A vibration isolation table floats on four air springs. In each, a rod from the top stands far below the piston, so that the top sways like a pendulum. This part hangs from the piston and holds the rod's foot in damping oil.

- Datum: the underside of the limit cup, which has a 34 mm hole. Above it the piston is tapped M32 x 1.5, from 7 to 25 mm over the datum. The part draws cup and piston together.
- The rod is 16 mm thick. Its hardened seat, 16.4 mm wide and 3 mm thick, has its top 95 mm below the datum.
- The rod stays upright while the part rocks 1.75° each way.
- The rod presses down with up to 4.1 kN.
- Outside is air at up to 0.7 MPa; inside is open to the room.
- A baffle lies 103.2 mm below the datum. A screw head on it, 5 mm high, comes within 21 mm of the axis.
- It must come off for diaphragm changes.
- 5 to 40 °C; 400 a year.

The part has to clamp the cup, seal the air and hold the rod 95 mm down, so I make it a hollow bolt, turned from 6061-T6 bar.

The 25 mm bore leaves 4.5 mm round the rod for oil. At the mouth, 119 mm above the seat, rocking by 1.75° takes up 3.6 mm of that. At the bottom a 16.5 mm pocket centres seat and rod, and the cone left by the drill leads the rod in.

The thinnest ring is the thread's relief, 29.7 mm outside. It carries at most 4,100 N / 202 mm² = 20 MPa, besides the tightening.

The neck ends 0.5 mm short of the piston, so the 40 mm collar clamps the cup first. A groove in the neck squeezes a 1.5 mm O-ring to 1.2 mm, which keeps spring air from escaping through the thread. Two flats 36 mm apart take a spanner.

With a 3.5 mm floor under the seat, the part ends 1.7 mm above the baffle.

The part in CadQuery (millimetres):

```python
"""Piston well. A hollow bolt that draws the limit cup onto the piston; the load rod stands on its floor, in damping oil. Its origin is the collar's face."""

from math import radians, tan
import cadquery as cq

HEIGHT = 590
FACE_T, PLATE_T = 4, 22
PLATE_Z = HEIGHT - FACE_T - PLATE_T
LOAD_T = 8
LOAD_Z = PLATE_Z - LOAD_T
DIAPHRAGM_T = 1
PISTON_Z = 510
CUP_FLOOR = 8
CUP_HOLE = 34
CUP_Z = PISTON_Z - DIAPHRAGM_T - CUP_FLOOR
ROD_L = 150
ROD_Z = LOAD_Z - ROD_L
ROD_SEAT_T = 3
ROD_POCKET = 16.5
ROD_POCKET_H = 9.5
WELL_D, WELL_BORE, WELL_FLOOR, WELL_THREAD, WELL_THREAD_L = 32, 25, 3.5, 32, 17.5  # M32 x 1.5
WELL_COLLAR_D, WELL_COLLAR_H, WELL_FLATS, WELL_NECK_H, WELL_PLAY = 40, 8, 36, 6.5, 0.1
WELL_DEPTH = CUP_Z - ROD_Z + ROD_SEAT_T
WELL_SEAL_Z = 3.5
GROOVE_W = 2
GROOVE_H = 1.2
PITCH = {WELL_THREAD: 1.5}
RELIEF = {WELL_THREAD: (29.7, 3)}  # diameter after DIN 76, and width
EDGE = 0.5


def drilled(d, depth):
    """A blind hole with the drill's point, down from the origin."""
    return (
        cq.Workplane("XZ")
        .polyline([(0, 0), (d / 2, 0), (d / 2, -depth), (0, -depth - d / 2 / tan(radians(59)))])
        .close()
        .revolve(360, (0, 0), (0, 1))
    )


def threaded(d, length):
    """A male thread, down from a shoulder at the origin, with its relief and its lead."""
    (relief_d, relief_w), lead = RELIEF[d], 0.7 * PITCH[d]
    return (
        cq.Workplane("XZ")
        .polyline([
            (0, 0),
            (relief_d / 2, 0),
            (relief_d / 2, -relief_w),
            (d / 2, -relief_w),
            (d / 2, lead - length),
            (d / 2 - lead, -length),
            (0, -length),
        ])
        .close()
        .revolve(360, (0, 0), (0, 1))
    )


top = WELL_NECK_H + WELL_THREAD_L
barrel = cq.Workplane("XY").circle(WELL_D / 2).extrude(-WELL_DEPTH - WELL_FLOOR).edges("<Z").chamfer(EDGE)
collar = cq.Workplane("XY").circle(WELL_COLLAR_D / 2).extrude(-WELL_COLLAR_H).edges("<Z").chamfer(EDGE)
neck = cq.Workplane("XY").circle((CUP_HOLE - WELL_PLAY) / 2).extrude(WELL_NECK_H).edges(">Z").chamfer(EDGE)
thread = threaded(WELL_THREAD, WELL_THREAD_L).rotate((0, 0, 0), (1, 0, 0), 180).translate((0, 0, WELL_NECK_H))
groove = (
    cq.Workplane("XY", origin=(0, 0, WELL_SEAL_Z))
    .circle(CUP_HOLE / 2)
    .circle(CUP_HOLE / 2 - GROOVE_H)
    .extrude(GROOVE_W / 2, both=True)
)

well = (
    barrel.union(collar)
    .union(neck)
    .union(thread)
    .cut(groove)
    # the drill's cone leads the rod into its pocket
    .cut(drilled(WELL_BORE, top + WELL_DEPTH - ROD_POCKET_H).translate((0, 0, top)))
    .cut(cq.Workplane("XY").circle(ROD_POCKET / 2).extrude(-WELL_DEPTH))
    .intersect(cq.Workplane("XY").box(2 * WELL_COLLAR_D, WELL_FLATS, 2 * ROD_L))
)

result = well
```
